In a bracelet's fold-over clasp, the base links the end of the band to the hinge of the lid and carries the full pull.

Origin at the pivot axis, y toward the hinge, z toward the front:
- Pivot pin: 1.0 mm, in a fork 4.0 mm wide.
- Hinge pin: 1.1 mm, at y = 6.3, between lid cheeks 2.5 mm apart and 1.1 mm in radius.
- Both ends turn freely.
- Catch bar: 1.0 mm, seated with its axis at y = 4.6, z = 0. It pulls toward +y with 50 N, and must bear on this part.
- The lid rests at z = 1.2 above the pivot. Its hook snaps round the far side of the pivot, which must be round at 1.2 mm radius. This surface sets the snap, so its distance from the hinge may vary by only ±0.05 mm.
- The band's back is at z = -1.1; stay within 0.3 mm of it.
- Sweat and skin; 20,000 a year.

One strip with an eye curled at each end gives both bearings and the round surface for the hook, with nothing to join. At 0.6 mm thick and 0.6 mm inside radius, the eyes come out at the 1.2 mm radius that the lid needs. They run with 0.2 mm of play on the pivot pin and 0.1 mm on the hinge pin. The strip lies 0.1 mm below the band's back.

The strip is 3.5 mm wide in the fork, and narrows to 2.4 mm to fit between the cheeks. The bar bears on the hinge eye, 0.9 mm above the strip's middle. At the neck, bending and tension add up to 45 / 0.144 + 50 / 1.44 = 347 MPa, and the rounding of the edges adds less than 2%. Quarter-hard 316, with a yield of 515 MPa, bears that and still takes the curl.

A progressive die trims the strip, then curls and coins both eyes at one station, because their spacing sets the snap. Since the strip lies proud of the band, square trimmed edges at its back would scratch the skin. So the part is tumbled before it is assembled, until they are round to about 0.1 mm, along the strip and round both eyes. The hook still has 3.3 mm of the pivot eye's width to bear on.

The model, in CadQuery:

```python
"""Clasp base. A strip with an eye at each end; its origin is the pivot pin."""

import cadquery as cq

CLASP_W = 3.5
CLASP_SPAN = 6.3  # pivot to hinge
BASE_T = 0.6
CURL_R, CURL_ANGLE = 0.6, 295  # inside of both eyes
KNUCKLE_W, KNUCKLE_L, KNUCKLE_R = 2.4, 1.7, 0.25  # the hinge eye lies between the lid's cheeks
EDGE_R = 0.1  # tumbling rounds the trimmed edges, which would scratch the skin

plan = cq.Workplane("XY", origin=(0, 0, -CURL_R - BASE_T))
base = (
    plan.box(CLASP_W, CLASP_SPAN - KNUCKLE_L, BASE_T, centered=(True, False, False))
    .union(plan.box(KNUCKLE_W, CLASP_SPAN, BASE_T, centered=(True, False, False)))
    .edges("|Z and (not <Y) and (not >Y)")
    .fillet(KNUCKLE_R)
)

pivot_eye = (
    cq.Workplane("XZ")
    .center(0, -CURL_R - BASE_T / 2)
    .rect(CLASP_W, BASE_T)
    .revolve(CURL_ANGLE, (0, CURL_R + BASE_T / 2, 0), (-1, CURL_R + BASE_T / 2, 0))
)
hinge_eye = (
    cq.Workplane("XZ", origin=(0, CLASP_SPAN, 0))
    .center(0, -CURL_R - BASE_T / 2)
    .rect(KNUCKLE_W, BASE_T)
    .revolve(CURL_ANGLE, (0, CURL_R + BASE_T / 2, 0), (1, CURL_R + BASE_T / 2, 0))
)

result = base.union(pivot_eye).union(hinge_eye)
result = result.faces("<Z").edges("|Y").fillet(EDGE_R)  # it runs on round both eyes
```
